This panel closes the right side of a benchtop centrifuge and lets in its cooling air; 3,000 are needed a year. Measure x from the machine's middle plane, y from the upright front wall under the control panel (the panel itself juts out about 79 mm farther) and z from the bench: the front housing (3 mm wall, outer face x = 148) ends at y = 84, the rear plate at y = 311.5, and the top cover's lower edge follows an arc through (y, z) = (84, 161), (190, 180) and (320, 190), with its inner face no nearer than x = 148.5. A steel chassis flange offers its outer face at x = 143.5, up to z = 38, with an M4 nut at y = 284, z = 27. Hands push on the panel when the machine is moved; inside stands a steel ring of 109 mm outer radius about x = 0, y = 175, from z = 118 to 202. It is wiped with 70 % ethanol.

One screw near the bottom rear has to hold a large, thin panel, so its neighbours must locate the other edges. I mould it in PC-ABS V0 with a 3 mm wall. The upper edge runs 3 mm up behind the top cover. A 1.8 mm thick tongue reaches 6 mm behind the front housing. At the screw, a 1.5 mm pad bears on the chassis flange, and the recess for the head is open at the hem.

Air enters through two columns of 13 slots, 52 and 26 mm long and 4.5 mm high, about 45 cm² in all. Slots, recess, pad and post all lie along x, so the mould can open that way without slides.

A push on the upper front, far from the screw, would bend the panel inward. A hollow post 47 mm long therefore ends about 1 mm short of the steel ring, which then backs it. The post tapers outside and its bore widens toward the open end, so both release.

CAD program (CadQuery, mm):

```python
"""Right panel."""

from math import sqrt
import cadquery as cq

FAR = 400  # beyond every piece
WALL = 3
GAP = 0.4
HALF, HEM_Z, REAR_Y = 148, 11, 315
SEAM_Y, SEAM_Z, KNEE_Y, KNEE_Z = 84, 161, 15.5, 225
SKIRT = [(SEAM_Y, SEAM_Z), (190, 180), (REAR_Y + 5, 190)]  # lower edge of the shoulder: y, z
VENT_ROWS, VENT_PITCH, VENT_H, VENT_Z = 13, 9, 4.5, 46.5
VENT_COLUMNS = [(256, 52), (211, 26)]  # middle, length
SIDE_SCREW_Y, SIDE_SCREW_Z, SIDE_SEAT_X, SIDE_RECESS = (72, 284), 27, 146.2, 11
PLATE = 3
FLANGE_X = 143.5
FLANGE_TOP = 38
BACK_Y = REAR_Y - WALL - 0.5
AXIS_Y = 175
GUARD_R = 106
PANEL_POST = (120, 150)


def screw_seat(y):
    """The recess, open at the hem, and the hole for a side screw on the right."""
    recess = (
        cq.Workplane("YZ", origin=(SIDE_SEAT_X, y, SIDE_SCREW_Z - 15))
        .slot2D(36 + SIDE_RECESS, SIDE_RECESS, 90)
        .extrude(WALL)
    )
    hole = (
        cq.Workplane("YZ", origin=(SIDE_SEAT_X - WALL, y, SIDE_SCREW_Z))
        .circle(4.5 / 2)
        .extrude(2 * WALL)
    )
    return recess.union(hole)


def under_skirt():
    """All that lies below the top cover's edge."""
    return (
        cq.Workplane("YZ")
        .moveTo(*SKIRT[0])
        .threePointArc(SKIRT[1], SKIRT[2])
        .lineTo(FAR, SKIRT[2][1])
        .lineTo(FAR, 0)
        .lineTo(-FAR, 0)
        .lineTo(-FAR, KNEE_Z)
        .lineTo(KNEE_Y, KNEE_Z)
        .close()
        .extrude(FAR)
    )


def make_right_panel():
    panel = cq.Workplane(origin=(HALF - WALL, SEAM_Y + GAP, HEM_Z)).box(
        WALL, BACK_Y - SEAM_Y - GAP, 200, centered=False
    )
    for y, length in VENT_COLUMNS:
        vents = (
            cq.Workplane("YZ", origin=(HALF, y, VENT_Z + (VENT_ROWS - 1) * VENT_PITCH / 2))
            .rarray(1, VENT_PITCH, 1, VENT_ROWS)
            .rect(length, VENT_H)
            .extrude(-WALL)
            .edges("|X")
            .fillet(1.5)
        )
        panel = panel.cut(vents)
    panel = panel.intersect(under_skirt().translate((0, 0, WALL)))

    # pad on the chassis flange
    pad = cq.Workplane(origin=(FLANGE_X, SIDE_SCREW_Y[1], HEM_Z)).box(
        HALF - WALL - FLANGE_X, SIDE_RECESS + 5, FLANGE_TOP - HEM_Z, centered=(False, True, False)
    )
    # tongue behind the front housing
    tongue = cq.Workplane(origin=(HALF - WALL - 2.3, SEAM_Y - 6, FLANGE_TOP + 4)).box(
        2.3, 8.5, 105, centered=False
    )
    clearance = cq.Workplane(origin=(HALF - WALL - 0.5, SEAM_Y + GAP - 10, 0)).box(
        WALL, 10, FAR, centered=False
    )
    panel = panel.union(pad).union(tongue).cut(clearance).cut(screw_seat(SIDE_SCREW_Y[1]))

    # the guard ring backs it against a push
    reach = HALF - WALL - 1 - sqrt((GUARD_R + PLATE) ** 2 - (AXIS_Y - PANEL_POST[0] - 6) ** 2)
    post = (
        cq.Workplane("XY", origin=(HALF - WALL, *PANEL_POST))
        .polyline([(0, 4.5), (0, 6.6), (-reach, 6.15), (-reach, 4.95)])
        .close()
        .revolve(360, (0, 0, 0), (1, 0, 0))
    )
    return panel.union(post)


result = make_right_panel()
```
